A sealed cap closes the top of each front spring leg on an outdoor robot. The cap also holds the spring down: with the robot on its wheels, the spring pushes it up with about 215 N and would drive it out as soon as the cross pin is gone. So the robot is lifted until the wheel hangs free before the pin is driven out. The spring then still pushes with about 55 N, but is slack once the cap has risen 2 mm. Once its cross pin is out, the O-ring still holds the cap, so it needs something by which a hook or cord can draw it out.
- The cap's flat top is 24 mm across. Two blind holes, 5.1 mm in diameter and 4 mm deep, lie 18 mm apart on its diameter.
- A hook up to 10 mm thick must pass through.
- Pull: 300 N in any direction.
- It stays on the robot in snow and salt, and is welded to the steel cap.
- Two per robot, 40 a year.

Two holes 18 mm apart suggest a hoop with two legs. It is 5 mm S235 wire, bent once through 180 degrees at a middle radius of 9 mm, so the legs come out parallel at the holes' spacing.

The straight legs are 10 mm long. Four of these sink into the cap, which holds the hoop upright for welding. Above the cap the opening is 13 mm wide and 12.5 mm high, enough for the 10 mm hook. Over the wire it is 23 mm wide and stays on the 24 mm flat.

A pull square to the hoop is the worst: 300 N at 15 mm height is 4.5 N m, shared by two legs of 12.3 mm³ section modulus, or about 183 MPa against a yield of 235. Rust 0.2 mm deep all round would bring that to the yield, so the eye is painted together with the cap after welding.

The model, in build123d:

```python
"""Eye. Its legs stand on z = 0, the floor of the cap's holes, 4 below the cap's flat top."""

from build123d import *

EYE_WIRE = 5
EYE_R = 9
EYE_LEG = 10


def circles(points, d, plane=Plane.XY):
    with BuildSketch(plane) as s:
        with Locations(*points):
            Circle(d / 2)
    return s.sketch


with BuildPart() as p:
    with BuildLine(Plane.XZ) as path:
        Line((-EYE_R, 0), (-EYE_R, EYE_LEG))
        RadiusArc((-EYE_R, EYE_LEG), (EYE_R, EYE_LEG), EYE_R)
        Line((EYE_R, EYE_LEG), (EYE_R, 0))
    sweep(circles([(-EYE_R, 0)], EYE_WIRE), path.wire())

result = p.part
```
